A glass code disc, 36 across with a 12 mm bore and 1 thick, must turn true on the end of a motor shaft, and this hub carries it together with a ring magnet of 10 x 14 x 2. The shaft ends in a stub 8.02 across and 6.5 long, with an M3 thread in its end. Forward of the stub's end, the disc's front face belongs at 3.1 and a fixed base begins at 6; the magnet lies from the stub's end to 2 behind it. A shim of 3 x 6, nominally 0.5 and chosen from 0.1 to 1, goes on the stub's end to set the disc's height. The disc's tracks are centred on the turning shaft before its glue sets. Speed reaches 5000 rpm; 20,000 hubs a year.

One turned piece in 6061 holds shaft, disc and magnet on one axis. It is turned and parted off, then the bore is cut with the pilot in a collet.

The bore is 8 and 6 deep, a light press on the stub. Its floor rests on the shim, and an M3 screw through a 3.4 hole in the 1.5 end wall pulls it down. The shim alone therefore sets the disc's height.

The disc lies on a flange 18 across, 2.4 above the hub's front face. That face stays 0.5 clear of the fixed base with the nominal shim. The disc's pilot is 11.8 against a bore of 12, so the glass can move 0.1 each way while its tracks are centred. The magnet needs no such room and fits a 9.95 pilot on a shoulder at 5.5. A 0.4 chamfer at the bore's mouth starts the press fit.

The part in OpenSCAD (millimetres):

```openscad
/*
Encoder hub.

z = 0 is the hub's front face and z runs back; with the nominal shim the stub's end lies at z = 5.5.
A name in _AT is a place along the shaft, from the motor's mounting face.
*/

$fn = 96;

COVER_AT = 139;
M3 = [0.5, 2.5, 3.4];
PLATFORM_H = 6.5;
BASE_AT = COVER_AT + PLATFORM_H;
BASE_T = 3.5;
HOLDER_AT = BASE_AT + BASE_T;
DETECTOR_BOARD_T = 1;
DETECTOR = [5, 6, 0.9];
RETICLE = [4, 4, 0.5];
DETECTOR_AT = HOLDER_AT + DETECTOR_BOARD_T;
CODE_DISC_BORE = 12;
OPTICAL_GAP = 0.5;
CODE_DISC_AT = DETECTOR_AT + DETECTOR[2] + RETICLE[2] + OPTICAL_GAP;
DISC_HUB_AT = HOLDER_AT + 0.5;
DISC_HUB_L = 7.5;
DISC_HUB_FLANGE_D = 18;
DISC_HUB_DEPTH = 6;
DISC_PILOT_D = CODE_DISC_BORE - 0.2;  // room to centre the disc's tracks on the turning shaft, within 0.003, before its glue is cured
TURN_MAGNET = [10, 14, 2];  // bore, outside, width; two fixed magnetic sensors count its turns
STUB_D = 8;

DISC_HUB_SEAT = CODE_DISC_AT - DISC_HUB_AT;
MAGNET_SEAT = DISC_HUB_L - TURN_MAGNET[2];
MAGNET_PILOT_D = TURN_MAGNET[0] - 0.05;

DISC_HUB_OUTSIDE = [
    [DISC_HUB_FLANGE_D / 2 - 0.5, 0],
    [DISC_HUB_FLANGE_D / 2, 0.5],
    [DISC_HUB_FLANGE_D / 2, DISC_HUB_SEAT],
    [DISC_PILOT_D / 2, DISC_HUB_SEAT],
    [DISC_PILOT_D / 2, MAGNET_SEAT - 0.3],
    [DISC_PILOT_D / 2 - 0.3, MAGNET_SEAT],
    [MAGNET_PILOT_D / 2, MAGNET_SEAT],
    [MAGNET_PILOT_D / 2, DISC_HUB_L - 0.3],
    [MAGNET_PILOT_D / 2 - 0.3, DISC_HUB_L]
];
DISC_HUB_BORE = [
    [M3[2] / 2, DISC_HUB_L],
    [M3[2] / 2, DISC_HUB_DEPTH],
    [STUB_D / 2, DISC_HUB_DEPTH],
    [STUB_D / 2, 0.4],
    [STUB_D / 2 + 0.4, 0]
];

module hub() {
    rotate_extrude()
        polygon(concat(DISC_HUB_OUTSIDE, DISC_HUB_BORE));
}

hub();
```
